- A mount for a further tool, not yet chosen, on the front of a wall-climbing robot.
- Datum: a point on the front wall's face; y points into the wall, z away from the boiler.
- Front wall: 10 mm plate with M4 threads at x ±12, z 15, and a 5.5 mm hole at x 0, z −16 for a screw from behind.
- Cable window in the front wall: x −7 to 37, z −76 to −36, with a 2 mm rubber liner. A 14 mm power cable runs through it and must not chafe.
- The tool needs a flat seat at z 0, at least 30 mm wide and 55 mm long, that can be drilled later.
- Load: assume a light tool of 1 kg. At work gravity pulls it straight out from the wall.
- Room: 90 mm outward, 60 mm below the seat.
- 40 a year.

Since the tool is unknown, stiffness and plain metal to drill matter more than weight. I mill the bracket from one block, lying on its side, so that a single deep pocket forms the whole arm.

The arm is 36 mm wide, 82 mm long and 54 mm deep. The pocket leaves a 6 mm web on one side and 7 mm skins above, below and at the tip, thick enough to tap for M4 where a tool needs it. Toward the wall 21 mm stay solid, which takes an M5 thread 12 mm deep for the screw from behind.

A flange 10 mm thick and 28 mm high rises above the seat for the two M4 screws. With the M5 below, three screws hold the arm against tipping. A 6.5 mm radius eases the corner between flange and seat.

The arm's back covers the top 18 mm of the cable window from x −7 to 18. Below it 20 mm stay open inside the liner, enough for the 14 mm cable, but the cable can rub on the arm's lower edge at the wall and on its upright edge at x 18, which crosses the window too. Left sharp, they would chafe it. So I round these two edges, and the long lower edge that meets them at the corner, by 2 mm.

CAD program (build123d, mm):

```python
"""Right bracket. It is a mount for a further tool, and stands empty until one is chosen."""

from collections import namedtuple
from build123d import *

PITCH = {2: 0.4, 2.5: 0.45, 3: 0.5, 4: 0.7, 5: 0.8, 6: 1.0, 8: 1.25}
CLEARANCE = {2: 2.4, 2.5: 2.9, 3: 3.4, 4: 4.5, 5: 5.5, 6: 6.6, 8: 9}
HEAD = {2: 3.8, 2.5: 4.5, 3: 5.5, 4: 7, 5: 8.5, 6: 10}
SUNK_HEAD = 2.24  # ISO 10642, in diameters
DOWN = (0, 0, -1)
FRONT = (0, -1, 0)
BACK = (0, 1, 0)
BRACKET_FLANGE = (10, 28)
BRACKET_SCREW = (12, 15)
RIGHT_BRACKET = (36, 82, 54)
Drill = namedtuple("Drill", "at along d depth tap tap_depth sink seat seat_depth ream pitch", defaults=(0, 0, 0, 0, 0, False, 0))


def clear(points, m, depth, along=DOWN, sunk=False, seat=0):
    """Clearance holes: plain, countersunk, or counterbored to the depth of seat."""
    return [Drill(p, along, CLEARANCE[m], depth, sink=round(SUNK_HEAD * m, 2) * sunk, seat=seat and HEAD[m] + 0.5, seat_depth=seat) for p in points]


def tapped(points, m, length, along=DOWN, through=False):
    """Tapped holes; a blind one is drilled three pitches deeper."""
    return [Drill(p, along, round(m - PITCH[m], 2 if m < 3 else 1), length + 3 * PITCH[m] * (not through), m, length) for p in points]


def drill(holes):
    """Cuts the holes in the part that is being built."""
    cutters = []
    for h in holes:
        plane = Plane(h.at, z_dir=h.along)
        cutters.append(Solid.make_cylinder(h.d / 2, h.depth, plane))
        if h.tap:
            cutters.append(Solid.make_cylinder(h.tap / 2, h.tap_depth, plane))
        if h.seat:
            cutters.append(Solid.make_cylinder(h.seat / 2, h.seat_depth, plane))
        if h.sink:
            tip = max(1, h.sink / 2 - h.depth)
            cutters.append(Solid.make_cone(h.sink / 2, tip, h.sink / 2 - tip, plane))
    add(cutters, mode=Mode.SUBTRACT)


def block(size, z0=0, radius=0, at=(0, 0), mode=Mode.ADD):
    """A block that stands on z0, with round upright edges, in the part that is being built."""
    with BuildSketch(Plane.XY.offset(z0)) as outline:
        with Locations(at):
            RectangleRounded(size[0], size[1], radius) if radius else Rectangle(size[0], size[1])
    extrude(outline.sketch, size[2], mode=mode)


BRACKET_HOLES = (clear([(x, -BRACKET_FLANGE[0], BRACKET_SCREW[1]) for x in (-BRACKET_SCREW[0], BRACKET_SCREW[0])], 4, BRACKET_FLANGE[0], BACK) + tapped([(0, 0, -16)], 5, 12, FRONT))

w, length, h = RIGHT_BRACKET
with BuildPart() as part:
    block((w, length, h), -h, at=(0, -length / 2))
    block((w, *BRACKET_FLANGE), at=(0, -BRACKET_FLANGE[0] / 2))
    fillet([e for e in part.edges().filter_by(Axis.X) if (e.center() - Vector(0, -BRACKET_FLANGE[0], 0)).length < 1e-6], 6.5)
    # The three edges that meet at the corner in the cable window, where the power cable can rub
    fillet([e for e in part.edges() if any((Vector(v) - Vector(w / 2, 0, -h)).length < 1e-6 for v in e.vertices())], 2)
    with BuildSketch(Plane.YZ.offset(w / 2)):
        with Locations((-length / 2 - 7, -h / 2)):
            RectangleRounded(length - 28, h - 14, 8)
    extrude(amount=6 - w, mode=Mode.SUBTRACT)
    drill(BRACKET_HOLES)

result = part.part
```
